Design the swivelling fork of the robot's front caster. Heights are from the floor, under the swivel axis.

A 4 mm steel stem hangs from a chassis boss and ends at 30.1 mm; the fork must stay on its knurled end. The chassis roof above is at 36.2 and takes the thrust. The fork turns endlessly in a round well 47 mm across that opens downward. The wheel is a barrel, 27 mm in diameter and 20.4 wide over its hub. It turns on a 3 mm steel pin, 28 long, whose axis trails the swivel by 6 mm at 13.5 mm height.

Coming off a threshold, the caster can take half the robot's weight, 21 N, with some 10 N sideways. Hair and grit are the usual enemies, so leave them little way into the well. Volume is 300,000 a year.

Hair that enters the well will stop the swivel, so I start with a disc 45.4 mm across that nearly fills the opening, 16 to 18 mm above the floor. A closed hood over the wheel rises from it, 1.8 mm thick and about 1 mm clear of the tread. Its inner corners are rounded to only 4 mm: the barrel's edges are 22 mm across and 20 apart, and at 16 mm height 6 mm corners would cut 0.05 mm into them, so the wheel would rub. 4 mm leaves 0.46 mm there, or 0.17 with the wheel pushed to one side; the hood's wall thins to 1.2 mm at its two rear corners, where the well leaves no more room.

Two cheeks, 3.5 mm thick at the top, reach down to the pin and leave 0.3 mm on each side of the wheel's hub. Their 2.97 mm bores grip the pin, and the wheel turns on it.

An 8.4 mm boss on the hood takes the stem in a blind press seat, about 6 mm of it engaged. Its top runs 0.05 mm below the chassis roof and passes the vertical load there, so the press fit does not carry it. ABS is stiff enough for 21 N and moulds in one piece, with two pins on slides for the cross bores.

The model, in OpenSCAD:

```openscad
// Caster fork.

$fn = 96;

DRAFT = 0.6;
SIDES = [1, -1];  // left, right
SEAT_LAND = 2.4;
CASTER_WELL = 47;
CASTER_D = 27;
CASTER_TRAIL = 6;
CASTER_ROOF = 36.2;

eps = 0.01;
slope = tan(DRAFT);
centre = [-CASTER_TRAIL, CASTER_D / 2];

// The moulded hole that grips steel of this diameter without cracking.
function tight(d) = round(100 * (d - min(0.01 * d, 0.08))) / 100;

// Extrudes an (x, z) outline along Y.
module along_y(start, end) {
    translate([0, end, 0])
        rotate([90, 0, 0])
            linear_extrude(end - start)
                children();
}

// Press seat: a straight land at the bottom, behind a drafted lead-in.
module seat(d, mouth, bottom, lead_in = 1.5) {
    r = tight(d) / 2;
    land = bottom + SEAT_LAND;
    translate([0, 0, bottom])
        cylinder(h = SEAT_LAND + eps, r = r);
    translate([0, 0, land])
        cylinder(h = mouth - land, r1 = r, r2 = r + (mouth - land) * tan(lead_in));
}

// The hood's corners are tight enough to clear the edges of the wheel's tread
module hood(grow, below = 0) {
    r = 4 + grow;
    intersection() {
        hull()
            for (x = [-1, 1], y = SIDES)
                translate([centre[0] + x * (14.2 - 4), y * (10.5 - 4), 16 - below])
                    cylinder(h = 16 + below, r1 = r + below * slope, r2 = r - 16 * slope);
        along_y(-20, 20)
            translate(centre)
                circle(14.6 + grow, $fn = 192);
    }
}

// Fork arm, narrowing downwards from inside the plate.
module arm(s) {
    top = 17.5;
    intersection() {
        along_y(-15, 15)
            hull() {
                translate(centre) circle(3.2);
                translate([centre[0], 17]) circle(4);
            }
        rotate([90, 0, 90])
            linear_extrude(40, center = true)
                polygon([
                    [s * 10.5, top],
                    [s * 14, top],
                    [s * (14 - top * slope), 0],
                    [s * (10.5 + top * slope), 0]
                ]);
    }
}

difference() {
    union() {
        translate([0, 0, 16])
            cylinder(h = 2, d = CASTER_WELL - 1.6, $fn = 192);
        intersection() {
            hood(1.8);
            cylinder(h = 40, d = CASTER_WELL - 1.7, $fn = 192);
        }
        stem = CASTER_ROOF - 0.05 - 26;
        translate([0, 0, 26])
            cylinder(h = stem, r1 = 8.4 / 2, r2 = 8.4 / 2 - stem * slope);
        for (s = SIDES)
            arm(s);
    }
    hood(0, eps);
    seat(4, 40, 29.6, lead_in = DRAFT);
    along_y(-15, 15)
        translate(centre)
            circle(d = tight(3));
}
```
